When this drone lands upside down on its parachute, its two batteries must not hang on their straps. Design the cross member that passes their weight to two landing ribs in the hatch.

Datum: y to the right from the centreline, z up from the belly. The member stands across the aircraft in one plane.
- Battery shoes: 5 mm thick, z 46.1 to 51.1, centred at y ±76.9, each with a 5.2 mm square mortise.
- Landing ribs: at y ±36, square to the member, each with a tenon 5 mm thick from z 57 to 69.
- Hatch skin above: its inner face is at about z 78 on the centreline, 76 at y 36, 68 at y 70 and 60 at y 100.

Load: each battery is 0.78 kg and the landing 43 g, so 326 N upward at each shoe. It stays dry inside the body. Quantity: 120 a year.

Each shoe pushes 326 N at 41 mm outboard of a rib, so the beam sees 13.3 N m at the ribs and between them.

A flat plate on edge suits that, and every joint is a slot or tenon in one plane. I cut it by laser from 5 mm birch plywood, the thickness that fits the shoes' mortises.

The lower edge is straight at z 51.1 and sits on the shoes. The upper edge follows the hatch skin, which gives a glue line along the full 200 mm and the most depth where the bending is greatest.

The weakest place is at the ribs. A 5.2 × 12.2 mm mortise leaves about 6 mm of wood above and below, with centres 18 mm apart. Each strip carries 13,300 ÷ 18 = 740 N, about 25 N/mm².

Two 5 mm square tenons reach down through the shoes and keep them in place.

The part in build123d (millimetres):

```python
"""Hatch beam. Takes the packs' weight to the ribs and the skids on landing, past straps and floor.

Drawn lying flat: x here is the brief's y, y here is the brief's z, and the thickness runs aft along z from the front face.
"""

import math
from bisect import bisect
from functools import cache
from build123d import *

SPAN = 1615
FIN_T = 2
TIP_Y = SPAN / 2 - FIN_T
JOINT_Y = 325  # body and wings are formed apart to suit the router's table
SKIN = 1
BOND = 0.1  # glue line
KEEL = 22.5  # belly below the parting at x = 0
INCIDENCE = 1.25  # belly against the parting
LEADING = [(0, 25), (21, 39), (42, 63), (70, 94), (110, 135), (172, 200), (235, 255), (286, 285), (325, 299), (400, 318)]
TRAILING = [(0, 640), (60, 636), (115, 623), (190, 597), (260, 582), (325, 581), (400, 587)]
CREST = [(0, 70), (70, 64), (150, 46), (235, 29), (325, 21), (400, 19)]
CREST_X = [(0, 335), (150, 350), (325, 385), (400, 400)]
NOSE_RUN = [(0, 24), (10, 30), (21, 42), (42, 53), (90, 55), (150, 56), (235, 82), (325, 105), (400, 110)]
NOSE_RISE = [(0, 17.5), (21, 20), (50, 19), (150, 15), (325, 15), (400, 14)]
BELLY_END = [(0, 574), (115, 566), (200, 530), (275, 499), (325, 462), (400, 420)]
REFLEX = 0.7  # slope at the trailing edge, as a share of the mean slope behind the crest
HINGE_ROOT_X, HINGE_TIP_X = 548, 585
TIP_NOSE = (421, -9)
TIP_CREST = (530, 9)
TIP_HINGE_Z = 6
TIP_SLOPE = -0.1
TIP_NOSE_RUN, TIP_NOSE_R = 14, 4
RIB_POINTS = 26
WING_FACE = SKIN + BOND  # ribs and spars lie this far under the outer face
RIB_T = 3
FLOOR_TOP = WING_FACE + RIB_T
SLOT_PLAY = 0.2
SKID_Y = 36
HATCH_RIB_T = 5
HATCH_RIB_FOOT = 57
HATCH_RIB_TENON = 12
PACK, PACK_AT, PACK_SWEEP, PACK_PAD = (140, 74, 34), (219.3, 79.7), 45, (16, 70, 4)
SHOE_X, SHOE = -4, (30, 70, 5)  # a padded shoe beside each strap carries the pack when the aircraft is on its back
SHOE_AT = (PACK_AT[0] + SHOE_X * math.cos(math.radians(PACK_SWEEP)), PACK_AT[1] + SHOE_X * math.sin(math.radians(PACK_SWEEP)))
SHOE_Z = FLOOR_TOP + PACK[2] + 2 * PACK_PAD[2]
HATCH_BEAM_X, HATCH_BEAM_Y, HATCH_BEAM_FOOT = SHOE_AT[0] - HATCH_RIB_T / 2, 100, SHOE_Z + SHOE[2]  # from the shoes to the hatch ribs
HANDS = (-1, 1)  # left, right


@cache
def bends_of(line):
    """Second derivatives of the fair curve through a line's points, level at the centre."""
    ys, vs = zip(*line)
    bend = [0.0] * len(ys)
    for _ in range(40):
        bend[0] = 3 * (vs[1] - vs[0]) / ys[1] ** 2 - bend[1] / 2
        for i in range(1, len(ys) - 1):
            a, b = ys[i] - ys[i - 1], ys[i + 1] - ys[i]
            bend[i] = (6 * ((vs[i + 1] - vs[i]) / b - (vs[i] - vs[i - 1]) / a) - a * bend[i - 1] - b * bend[i + 1]) / (2 * (a + b))
    return bend


def fair(line, y):
    y, bend = abs(y), bends_of(tuple(line))
    i = min(bisect([p[0] for p in line], y), len(line) - 1) - 1
    (y0, v0), (y1, v1) = line[i:i + 2]
    t = (y - y0) / (y1 - y0)
    return v0 + t * (v1 - v0) - t * (1 - t) * (y1 - y0) ** 2 / 6 * ((2 - t) * bend[i] + (1 + t) * bend[i + 1])


@cache
def body_row(y):
    return [fair(line, y) for line in (LEADING, TRAILING, CREST, CREST_X, NOSE_RUN, NOSE_RISE, BELLY_END)]


def nose_round(share):
    return math.sqrt(1 - (1 - min(max(share, 0), 1)) ** 3)


def belly(x):
    return x * math.tan(math.radians(INCIDENCE)) - KEEL / math.cos(math.radians(INCIDENCE))


def back_line(x, front, crest, end, slope):
    """The back of a section: a parabola up to the crest, and a reflexed cubic from there to its end."""
    if x < crest[0]:
        return crest[1] - (crest[1] - front[1]) * ((crest[0] - x) / (crest[0] - front[0])) ** 2
    run = end[0] - crest[0]
    t = (x - crest[0]) / run
    return crest[1] + (end[1] - crest[1]) * t * t * (3 - 2 * t) + slope * run * t * t * (t - 1)


def body_z(x, y, side):
    """The body's outer face in the mould's frame; side 1 is the back, -1 the belly."""
    lead, trail, crest, crest_x, run, rise, flat_end = body_row(y)
    nose = nose_round((x - lead) / run)
    if side > 0:
        return nose * back_line(x, (lead, rise), (crest_x, crest), (trail, SKIN), -REFLEX * (crest - SKIN) / (trail - crest_x))
    if x <= flat_end:
        return nose * belly(x)
    t = math.sqrt(0.25 + 2 * (x - flat_end) / (trail - flat_end)) - 0.5
    return belly(x) + t * t * (-SKIN - belly(trail))


def body_point(x, y, side, depth):
    """The point of section y that lies depth under the outer face at x."""
    step, lead = 0.0001, body_row(y)[0]
    if x <= lead + step:
        return lead + depth * math.hypot(1, (body_row(y + step)[0] - lead) / step), 0
    z = body_z(x, y, side)
    along, across = (body_z(x + step, y, side) - z) / step, (body_z(x, y + step, side) - z) / step
    shift = side * depth * math.hypot(1, along, across) / (1 + along * along)
    return x + shift * along, z - shift


def spaced(a, b, count, power=2):
    return [a + (b - a) * (i / count) ** power for i in range(count + 1)]


def tip_z(x, side):
    """The tip section: flat below, with the same depth and slope at the hinge as the root."""
    nose = nose_round((x - TIP_NOSE[0]) / TIP_NOSE_RUN)
    top, low = (body_z(HINGE_ROOT_X, JOINT_Y, s) for s in (1, -1))
    if side > 0:
        z = back_line(x, (TIP_NOSE[0], TIP_NOSE[1] + TIP_NOSE_R), TIP_CREST, (HINGE_TIP_X, TIP_HINGE_Z), TIP_SLOPE)
    else:
        start = TIP_NOSE[1] - TIP_NOSE_R
        z = start + (TIP_HINGE_Z - top + low - start) * ((x - TIP_NOSE[0]) / (HINGE_TIP_X - TIP_NOSE[0])) ** 1.2
    return TIP_NOSE[1] + nose * (z - TIP_NOSE[1])


def tip_point(x, side, depth):
    if x <= TIP_NOSE[0]:
        return x + depth, TIP_NOSE[1]
    z = tip_z(x, side)
    along = (tip_z(x + 0.0001, side) - z) / 0.0001
    shift = side * depth / math.hypot(1, along)
    return x + shift * along, z - shift


@cache
def contour(y, side, depth=0, count=RIB_POINTS):
    """(x, z) along one face of the section at y, from the leading edge aft, in the mould's frame."""
    if abs(y) < JOINT_Y:
        return [body_point(x, y, side, depth) for x in spaced(*body_row(y)[:2], count)]
    return wing_contour(y, side, depth, count)


def wing_contour(y, side, depth=0, count=RIB_POINTS):
    share = (abs(y) - JOINT_Y) / (TIP_Y - JOINT_Y)
    root = [body_point(x, JOINT_Y, side, depth) for x in spaced(body_row(JOINT_Y)[0], HINGE_ROOT_X, count)]
    tip = [tip_point(x, side, depth) for x in spaced(TIP_NOSE[0], HINGE_TIP_X, count)]
    return [(a + (c - a) * share, b + (d - b) * share) for (a, b), (c, d) in zip(root, tip)]


def to_aircraft(x, z):
    c, s = math.cos(math.radians(INCIDENCE)), math.sin(math.radians(INCIDENCE))
    return x * c + z * s, KEEL + z * c - x * s


def between(line, x):
    """The value at x on a line of points that rise in x."""
    i = min(max(bisect([p[0] for p in line], x), 1), len(line) - 1)
    (x0, z0), (x1, z1) = line[i - 1:i + 1]
    return z0 + (z1 - z0) * (x - x0) / (x1 - x0)


def level(x, y, side, depth=0):
    """Height in the aircraft's frame of the back (1) or belly (-1), depth under the outer face."""
    return between([to_aircraft(*p) for p in contour(abs(y), side, depth, 160)], x)


def inside(places, depth=WING_FACE):
    """The lowest and highest point that a plate can have at all of these (x, y)."""
    return max(level(x, y, -1, WING_FACE) for x, y in places), min(level(x, y, 1, depth) for x, y in places)


def web(*edges):
    """A plate's outline from runs of points, each a line or a fair curve, joined by straight steps."""
    runs = [Edge.make_spline([Vector(p) for p in run]) if len(run) > 2 else Edge.make_line(*run) for run in edges]
    steps = [Edge.make_line(a @ 1, b @ 0) for a, b in zip(runs, runs[1:] + runs[:1])]
    face = Face(Wire(runs + steps))
    return face if face.normal_at().Z > 0 else -face


ends, slot = (-HATCH_BEAM_Y, HATCH_BEAM_Y), HATCH_RIB_T + SLOT_PLAY
top = [(y, inside([(HATCH_BEAM_X, y)], WING_FACE + BOND / 2)[1]) for y in spaced(*ends, 12, 1)]
with BuildPart() as beam:
    with BuildSketch():
        add(web([(y, HATCH_BEAM_FOOT) for y in ends], top[::-1]))
        with Locations(*((hand * SHOE_AT[1], SHOE_Z + SHOE[2] / 2) for hand in HANDS)):
            Rectangle(HATCH_RIB_T, SHOE[2])
        with Locations(*((hand * SKID_Y, HATCH_RIB_FOOT + HATCH_RIB_TENON / 2) for hand in HANDS)):
            Rectangle(slot, HATCH_RIB_TENON + SLOT_PLAY, mode=Mode.SUBTRACT)
    extrude(amount=HATCH_RIB_T)

result = beam.part
```
